We need 40,000 of these a year. Two hold each end cap on the barrel of an air cylinder, and the customer bolts the cylinder to his frame at the same two points with M5 screws.

Take the seat under the head as z = 0, with the cap's outer face at z = 5.2. The seat is 12 mm in diameter. Below it an 8.1 mm hole runs through the cap to z = −8.3, where the barrel's M8 × 1 thread begins; it is 12.5 mm deep. The matching screw from the other end shares that hole, so stay above z = −22. The customer's screw may reach 15 mm below the cap's face.

The cap must not turn on the barrel by more than the hole allows. An 8 mm hexagon key has to tighten the screw from outside. Each one sees up to 1,750 N when the piston stops, by estimate.

One hollow screw does both jobs: M8 × 1 outside, M5 inside. At this volume it is headed with its socket, its outer thread is rolled, and then it is drilled through and tapped. Zinc plating protects it.

The inner thread runs 12 mm from the socket's floor and ends 15.7 mm under the cap's face. Where both threads overlap, only about 16 mm² of steel is left. Tightening to 5 N m pulls about 3,100 N, or 190 MPa there, so I use 23MnB4 hardened to class 8.8. That is above the 1,750 N; what is left after settling has to be tested.

The 8 mm neck is plain for 6.5 mm and locates the cap in its hole. The 19 mm shank puts 10.7 mm into the barrel. The head, 11 × 5 mm, sits 0.2 mm under the face. Its twelve-point socket is 8.1 mm across flats and takes the key every 30°.

The part in CadQuery (millimetres):

```python
"""Collar screw. A hollow screw: M8 x 1 holds the cap, M5 inside mounts the cylinder. It bears at z = 0."""

import math
import cadquery as cq

EDGE_BREAK = 0.2
LEAD_IN = 0.3
DRILL_POINT = 140
M5 = (5, 0.8)
M8_FINE = (8, 1)
THREAD_TIP = 0.7  # chamfer at the tip of a thread, in pitches
COLLAR_HEAD_D = 11
COLLAR_HEAD_H = 5
COLLAR_HEAD_R = 0.6
COLLAR_SOCKET_AF = 8.1  # twelve-point, as wide as the socket of ISO 4762 for an 8 mm hexagon key
COLLAR_SOCKET_DEPTH = 3.5
COLLAR_L = 19
MOUNT_THREAD_L = 12  # M5 inside, to 15.7 under the cap's face: RT and BG of ISO 21287


def tan(degrees):
    return math.tan(math.radians(degrees))


def core_d(thread):
    """Tap drill of a thread."""
    return thread[0] - thread[1]


def point_l(d, angle=DRILL_POINT):
    """Length of a drill's point."""
    return d / 2 / tan(angle / 2)


def revolved(points):
    """The solid of an outline of (radius, z) points, turned about z."""
    return cq.Workplane("XZ").polyline(points).close().revolve(360, (0, 0, 0), (0, 1, 0))


def tapped(thread, thread_l, hole_l):
    """A blind tapped hole down from z = 0, with a chamfered mouth."""
    major, core = thread[0] / 2, core_d(thread) / 2
    return revolved([(0, 0), (major + LEAD_IN, 0), (major, -LEAD_IN), (major, -thread_l), (core, -thread_l), (core, -hole_l), (0, -hole_l - point_l(2 * core))])


def twelve_point(depth):
    hexagon = cq.Workplane("XY").polygon(6, COLLAR_SOCKET_AF, circumscribed=True).extrude(depth)
    return hexagon.union(hexagon.rotate((0, 0, 0), (0, 0, 1), 30))


floor = COLLAR_HEAD_H - COLLAR_SOCKET_DEPTH
head = (
    cq.Workplane("XY")
    .circle(COLLAR_HEAD_D / 2)
    .extrude(COLLAR_HEAD_H)
    .faces(">Z")
    .edges()
    .fillet(COLLAR_HEAD_R)
    .faces("<Z")
    .edges()
    .chamfer(EDGE_BREAK)
)
shank = (
    cq.Workplane("XY")
    .circle(M8_FINE[0] / 2)
    .extrude(-COLLAR_L)
    .faces("<Z")
    .edges()
    .chamfer(THREAD_TIP * M8_FINE[1])
)
screw = (
    head.union(shank)
    .cut(twelve_point(COLLAR_SOCKET_DEPTH).translate((0, 0, floor)))
    .cut(tapped(M5, MOUNT_THREAD_L, floor + COLLAR_L).translate((0, 0, floor)))
)

result = screw
```
